A 7.94 mm steel shank slides 19.05 mm to and fro at 0.5 m/s where it leaves an air cylinder. Design the bushing that carries it and also closes the room of the rod seal.

Take the shoulder of the aluminium seat as datum. The seat is 13.2 mm in diameter and opens to the rear. A groove 13.7 mm in diameter and 1.6 mm wide is centred 3.3 mm from the shoulder. The seal's room, 11 mm in diameter, opens in the shoulder itself. The piston's hub comes to 7.4 mm from the shoulder and must not touch the bushing.

Side load is small, since a separate guide carries the finger. The air may be oiled or dry, and temperature runs from -25 to +70 °C. Fitters must be able to draw the bushing out rearward to change the seal. We use 2,000 a year.

Acetal runs on steel with little lubrication and turns cleanly from rod, so no mould is needed.

The bushing is 6.6 mm long, which leaves 0.8 mm to the hub. Its outside is 13.28 mm, a press fit of 0.08 mm in the seat. That closes the 8.2 mm bore to about 8.12 mm and leaves running clearance on the shank.

Acetal shrinks more than aluminium. From 20 to -25 °C the fit loses about 87e-6 × 13.2 × 45 = 0.05 mm, most of the press. A bead 0.15 mm high round the middle therefore snaps into the seat's groove, and still overlaps its edge by about 0.3 mm on the diameter. Sloped sides let the bead go in and come out.

A groove 9.6 mm in diameter inside the bore holds grease and gives a collet puller its grip. Bead and groove sit at mid-length, so the bushing fits either way round.

The model, in FreeCAD:

```python
"""Bushing. Along Z; it goes in either way round."""

from math import radians, tan
import FreeCAD as App
import Part
from FreeCAD import Vector

LEAD_ANGLE = 30
LEAD_SLOPE = tan(radians(LEAD_ANGLE))
SEAT_D = 13.2
BUSH_D, BUSH_BORE, BUSH_L, BUSH_EDGE = SEAT_D + 0.08, 8.2, 6.6, 0.3  # pressed against the seat's shoulder, which closes its bore by 0.08
BEAD_H, BEAD_W = 0.15, 0.8  # round the bushing's middle: it holds in the cold, where the acetal shrinks out of its press fit
PULL_D, PULL_W = 9.6, 1.3  # groove in the bushing: it holds grease, and a collet puller draws the bushing by it for a change of seal
BEAD_FOOT = BEAD_W + 2 * BEAD_H / LEAD_SLOPE


def turned(*points):
    """A solid of revolution about Z through (radius, z) points."""
    corners = [Vector(x, 0, z) for x, z in points]
    profile = Part.Face(Part.makePolygon(corners + corners[:1]))
    return profile.revolve(Vector(0, 0, 0), Vector(0, 0, 1), 360)


def ring(outer, inner, z, width):
    """A plain ring about Z, from z upward."""
    return turned((inner / 2, z), (outer / 2, z), (outer / 2, z + width), (inner / 2, z + width))


r, middle = BUSH_D / 2, BUSH_L / 2
bore_r = BUSH_BORE / 2
bushing = turned(
    (bore_r + BUSH_EDGE, 0),
    (r - BUSH_EDGE, 0),
    (r, BUSH_EDGE),
    (r, middle - BEAD_FOOT / 2),
    (r + BEAD_H, middle - BEAD_W / 2),
    (r + BEAD_H, middle + BEAD_W / 2),
    (r, middle + BEAD_FOOT / 2),
    (r, BUSH_L - BUSH_EDGE),
    (r - BUSH_EDGE, BUSH_L),
    (bore_r + BUSH_EDGE, BUSH_L),
    (bore_r, BUSH_L - BUSH_EDGE),
    (bore_r, BUSH_EDGE),
)
bushing = bushing.cut(ring(PULL_D, BUSH_BORE, (BUSH_L - PULL_W) / 2, PULL_W))

result = bushing
Part.show(result)
```
